We need a sliding earth contact for each folding leg of a portable antenna. The leg's steel root ends in a 10 mm ball, centred on its hinge pin, and swings through 29°. The pin is too poor a contact for radio signals, so your part must press on the ball with about 5 N at every angle.

Take the pin's axis as datum. The fixed body has a flat seat 17 mm above it, with an M2.5 thread 4 mm inboard of it. A slot 5.8 mm wide leads from the seat down to the ball, from 1.5 mm inboard of the pin to 6.5 mm outboard. From 8 mm above the datum upward, a cap fitted afterwards closes it at 4 mm outboard. Over the seat there is 4.5 mm of headroom round the thread, screw head included. The space is sheltered but damp. We use 1,200 a year.

The contact must be a spring and a conductor at once, which points to spring-temper phosphor bronze. A flat strip with one bend does the job, so it is laser-cut, bent and nickel plated against the damp.

The strip is 5 mm wide, which leaves 0.4 mm each side in the slot, and 0.6 mm thick. Its foot lies on the seat under an M2.5 screw. It then turns down by 75° with a 1.5 mm inner radius and touches the ball on its upper outer side, where the surface stays round through the whole swing. The leaf runs 1.3 mm past that point, so its cut end never rides on the ball.

In the shop it is bent about 4° further than it sits. Springing back by 4° over this length gives the 5 N. At the bend that is 5 N × 17 mm / 0.3 mm³, or about 280 MPa, which spring temper carries.

The model, in build123d:

```python
"""Earth finger. As fitted, with its screw at the origin."""

import math
from build123d import *

pivot_r = 16
metric = {
    2.5: (0.45, 2.05, 2.7, 4.5, 2.5, 2),
    3: (0.5, 2.5, 3.4, 5.5, 3, 2.5),
    4: (0.7, 3.3, 4.5, 7, 4, 3),
    5: (0.8, 4.2, 5.5, 8.5, 5, 4),
}
pitch, tap_drill, clearance, head_d, head_h, key_af = ({m: row[k] for m, row in metric.items()} for k in range(6))
crown_top = 17
eye_ball_d = 10
finger_t, finger_w, finger_bend, finger_corner = 0.6, 5, 1.5, 1
finger_angle = 75
finger_heel, finger_over = 3, 1.3  # behind its screw, and past the ball's touch
finger_screw = 2.5
finger_screw_r = 12


def sin(angle):
    return math.sin(math.radians(angle))


def cos(angle):
    return math.cos(math.radians(angle))


def tan(angle):
    return math.tan(math.radians(angle))


touch_r, touch_z = pivot_r + eye_ball_d / 2 * sin(finger_angle), eye_ball_d / 2 * cos(finger_angle)
finger_foot = touch_r - (crown_top - touch_z) / tan(finger_angle) - finger_bend * tan(finger_angle / 2) - finger_screw_r
finger_len = (crown_top - touch_z) / sin(finger_angle) - finger_bend * tan(finger_angle / 2) + finger_over


def flange(width, t, radius, angle, length, corner):
    """A bend that starts at x = 0 in a sheet on z = 0, and the leg after it; a positive angle bends up."""
    centre_z, sense = (t + radius, -1) if angle > 0 else (-radius, 1)
    with BuildPart(mode=Mode.PRIVATE) as bent:
        with BuildSketch(Plane.YZ):
            Rectangle(width, t, align=(Align.CENTER, Align.MIN))
        revolve(axis=Axis((0, 0, centre_z), (0, sense, 0)), revolution_arc=abs(angle))
        with BuildSketch(Plane(Pos(0, 0, centre_z) * Rot(0, -angle, 0) * Pos(0, 0, -centre_z))) as leg:
            Rectangle(length, width, align=(Align.MIN, Align.CENTER))
            fillet(leg.vertices().group_by(Axis.X)[-1], corner)
        extrude(amount=t)
    return bent.part


def strip_plan(width, x0, x1, corner, hole_d, hole_xs):
    """A strip with its end at x0 rounded, and holes on its middle line."""
    with BuildSketch(mode=Mode.PRIVATE) as plan:
        with Locations((x0, 0)):
            Rectangle(x1 - x0, width, align=(Align.MIN, Align.CENTER))
        fillet(plan.vertices().group_by(Axis.X)[0], corner)
        with Locations(*[(x, 0) for x in hole_xs]):
            Circle(hole_d / 2, mode=Mode.SUBTRACT)
    return plan.sketch


def finger_plan(to_x):
    return strip_plan(finger_w, -finger_heel, to_x, finger_corner, clearance[finger_screw], [0])


with BuildPart() as finger:
    extrude(finger_plan(finger_foot), amount=finger_t)
    with Locations((finger_foot, 0, 0)):
        add(flange(finger_w, finger_t, finger_bend, -finger_angle, finger_len, finger_corner))

result = finger.part
```
